This gear is the last in a toy's leg drive and passes its torque to a spring-loaded clutch dog, which slips when a child forces the legs, at 0.5 N m at most. It turns at about 100°/s together with the 7.0 mm plastic bush that it sits on, and slides on it only while the clutch slips; measured from that bush's flange, the dog's face lies 7.1 mm away, is 12.8 mm across and carries six radial ramped teeth, 1 mm high with flanks 50° from the axis, pressed on with up to 62 N. The mating pinion has 10 teeth of module 0.8, 20°, with a profile shift of +0.3, spans the first 6.8 mm from the flange and lies 15.2 mm off the axis; the drive is greased, and 200,000 gears are needed a year, two for each toy.

The centre distance and the pinion set 28 teeth of module 0.8 with a shift of −0.3. The face is 6 mm wide, which with the 1 mm clutch teeth leaves 0.1 mm before the dog.

At 0.5 N m the tooth force is 500 / 11.2 = 45 N. Over 6 mm, with a form factor of 0.3, that is 31 MPa, which acetal stands for the rare slips. The greased 7.2 mm bore slides on the bush only in those slips, so it needs no liner. At 200,000 a year it is injection moulded, with no cutting.

Six ramps on one face match the dog's, so gear and clutch half are one piece and the torque crosses no extra joint. Full round roots keep stress peaks down.

A solid disc 6 mm thick would shrink unevenly and pull the teeth out of round. A ring groove from the other face leaves a 2.4 mm web, a hub wall of about 2 mm and a similar rim under the teeth.

The part in FreeCAD (millimetres):

```python
"""Output gear. z = 0 is the face that carries the clutch teeth, which point to -z; the bush's flange lies at z = 6."""

import math
import FreeCAD as App
import Part
from FreeCAD import Vector

LAST_MODULE = 0.8
SHIFT = 0.3
BACKLASH = 0.06
OUTPUT = 28
OUTPUT_FACE = 6
BUSH_D = 7
DOG_D = 12.8
DOG_TEETH = 6
DOG_TOOTH = 1
DOG_FLANK = 50


def sin(angle):
    return math.sin(math.radians(angle))


def cos(angle):
    return math.cos(math.radians(angle))


def tan(angle):
    return math.tan(math.radians(angle))


def turned(point, angle):
    """A point (u, v) turned about the origin."""
    u, v = point
    return Vector(u * cos(angle) - v * sin(angle), u * sin(angle) + v * cos(angle), 0)


def involute_gear(module, teeth, shift):
    """The outline of a spur gear of 20 degrees with full round roots, and one tooth on +x."""
    pitch = module * teeth / 2
    base, tip, root = pitch * cos(20), pitch + module * (1 + shift), pitch - module * (1.25 - shift)
    involute = lambda r: math.degrees(math.tan(math.acos(base / r)) - math.acos(base / r))
    thick = module * (math.pi / 2 + 2 * shift * tan(20)) - BACKLASH
    half = lambda r: math.degrees(thick / (2 * pitch)) + involute(pitch) - involute(r)
    radii = [base, (2 * base + tip) / 3, tip]
    edges = []
    for k in range(teeth):
        at = 360 * k / teeth
        rise = [turned((r, 0), at - half(r)) for r in radii]
        fall = [turned((r, 0), at + half(r)) for r in reversed(radii)]
        following = turned((base, 0), at + 360 / teeth - half(base))
        edges.append(Part.Arc(*rise).toShape())
        edges.append(Part.LineSegment(rise[-1], fall[0]).toShape())
        edges.append(Part.Arc(*fall).toShape())
        edges.append(Part.Arc(fall[-1], turned((root, 0), at + 180 / teeth), following).toShape())
    return Part.Face(Part.Wire(edges))


def clutch_teeth(way, phase):
    """A crown of ramped teeth on z = 0, standing toward way."""
    inner, outer, share = BUSH_D / 2 + 0.4, DOG_D / 2 - 0.2, math.pi / DOG_TEETH

    def section(r):
        foot, top = (r * math.tan(share / 2) - 0.03 + k * DOG_TOOTH / 2 * tan(DOG_FLANK) for k in (1, -1))
        return Part.makePolygon([
            Vector(r, -foot, 0),
            Vector(r, foot, 0),
            Vector(r, top, way * DOG_TOOTH),
            Vector(r, -top, way * DOG_TOOTH),
            Vector(r, -foot, 0),
        ])

    tooth = Part.makeLoft([section(inner), section(outer)], True, True)
    return [tooth.rotated(Vector(0, 0, 0), Vector(0, 0, 1), phase + 360 * k / DOG_TEETH) for k in range(DOG_TEETH)]


gear = involute_gear(LAST_MODULE, OUTPUT, -SHIFT).extrude(Vector(0, 0, OUTPUT_FACE))
gear = gear.fuse(clutch_teeth(-1, 0))

floor = Vector(0, 0, 2.4)
groove = Part.makeCone(8, 8.1, OUTPUT_FACE - 2.4, floor).cut(Part.makeCone(5.7, 5.6, OUTPUT_FACE - 2.4, floor))
bore = Part.makeCylinder(BUSH_D / 2 + 0.1, 30, Vector(0, 0, -15))

result = gear.cut(groove).cut(bore).removeSplitter()
Part.show(result)
```
